Where a motor's power cable enters, a cap sits on the flat top of the body, right across the seam between frame and rear housing. Seal that place to IP55.

Datum: the seam and the flat top. The cap's foot runs from 15.6 ahead of the seam to 16.7 behind. It is 21.6 wide between 11 ahead and 12 behind, and tapers to about 15 at both ends. Its four collars, 4 across, stand 8 ahead and behind, 7.8 either side, and leave a 0.8 gap. The cable, 7 across, comes in from the front with its axis 4.55 up. The cap's tunnel over it has a radius of 4.25 and is 11.5 long. Four 1.6 cores drop through a slot in the housing, 9 wide and open to the seam, its rounded end centred 10.5 behind the seam. It is cut 5.5 deep, right through a wall 3.9 to 4.2 thick; its milled edge must not chafe them. Sealant closes the seam itself, and thread locker the two front screws, whose holes go through the frame.

Temperature about 90 °C, some oil. 20,000 a year, fitted on the cable beforehand.

Three jobs meet here: a flat seal, a cable bush and a lining for the slot. I mould them as one nitrile piece, which stays on its cable and leaves no joints between seals. A side pin in the mould forms the cable's hole.

- The plate is 1.1 thick, so the 0.8 gap squeezes it 27 %. It overhangs the cap by 0.2 and covers the seam beneath. Its holes are 4.1, to slip over the collars.
- The bush is 9.4 long with a 7 mm bore and a wall of 1.05. Its outside radius is 4.55, so the cap's tunnel presses it by 0.3 onto the sheath.
- A sleeve 9 across reaches 4.2 down into the slot's rounded end. Its wall is 0.8, which leaves a 7.4 opening. Four cores side by side need 6.4, and they touch rubber instead of the milled edge.

The part in FreeCAD (millimetres):

```python
"""Power seal."""

import math
import FreeCAD as App
import Part
from FreeCAD import Vector

HOUSING_X = 61
PORT_X = 71.5
PORT_D = 9
GROMMET_WALL = 0.8
GROMMET_L = 4.2
SEAL_T = 1.1
CAP_STOP_D = 4
STOP_PLAY = 0.1
POWER_PLAN = [(-15.6, 7.8), (-11, 10.8), (12, 10.8), (16.7, 7.6)]
POWER_SCREW_AT, POWER_SCREW_Y = 8, 7.8
POWER_CABLE = 7
POWER_BUSH_L = 10
BUSH_WALL = 1.05


def polar(radius, angle):
    return radius * math.cos(math.radians(angle)), radius * math.sin(math.radians(angle))


def both_sides(half):
    """A whole outline, anticlockwise, from its half on the +y side."""
    return [(x, -y) for x, y in half] + half[::-1]


def outline(points, radius):
    corners = [Vector(x, y, 0) for x, y in points]
    face = Part.Face(Part.makePolygon(corners + corners[:1]))
    # in and out again rounds the corners
    return face.makeOffset2D(-radius).makeOffset2D(radius)


POWER_SCREWS = [(end * POWER_SCREW_AT, side * POWER_SCREW_Y) for end in (-1, 1) for side in (-1, 1)]


def arch(x, cable, grow, low):
    """Section of a cable bush, across the cable, over a seat at z = low."""
    radius = cable / 2 + BUSH_WALL
    y, z = polar(radius + grow, 4)
    z += low + radius
    side = Vector(x, y, z)
    other = Vector(x, -y, z)
    top = Vector(x, 0, low + 2 * radius + grow)
    spread = (z - low) * math.tan(math.radians(4))
    arc = Part.Arc(side, top, other).toShape()
    base = Part.makePolygon([other, Vector(x, -y - spread, low), Vector(x, y + spread, low), side])
    return Part.Face(Part.Wire([arc] + base.Edges))


def cap_seal(plan, rim, screws, cable, bush_l, window):
    """Gasket and cable bush in one, which stays on its lead; the cap squeezes the bush onto the sheath."""
    front = min(v.X for v in plan.Vertexes) + 0.6
    seal = plan.makeOffset2D(rim).extrude(Vector(0, 0, SEAL_T))
    seal = seal.cut(window)
    for x, y in screws:
        seal = seal.cut(Part.makeCylinder((CAP_STOP_D + STOP_PLAY) / 2, SEAL_T, Vector(x, y, 0)))
    seal = seal.fuse(arch(front, cable, 0, 0).extrude(Vector(bush_l - 0.6, 0, 0)))
    lead = Part.makeCylinder(cable / 2, bush_l, Vector(front, 0, cable / 2 + BUSH_WALL), Vector(1, 0, 0))
    return seal.cut(lead).removeSplitter()


def ring(outside, inside, length):
    return Part.makeCylinder(outside / 2, length).cut(Part.makeCylinder(inside / 2, length))


port, bore = PORT_X - HOUSING_X, PORT_D - 2 * GROMMET_WALL
window = Part.makeCylinder(bore / 2, SEAL_T, Vector(port, 0, 0))
seal = cap_seal(outline(both_sides(POWER_PLAN), 2), 0.2, POWER_SCREWS, POWER_CABLE, POWER_BUSH_L, window)
grommet = ring(PORT_D, bore, GROMMET_L).translated(Vector(port, 0, -GROMMET_L))  # lines the port in the casting

result = seal.fuse(grommet).removeSplitter()
Part.show(result)
```
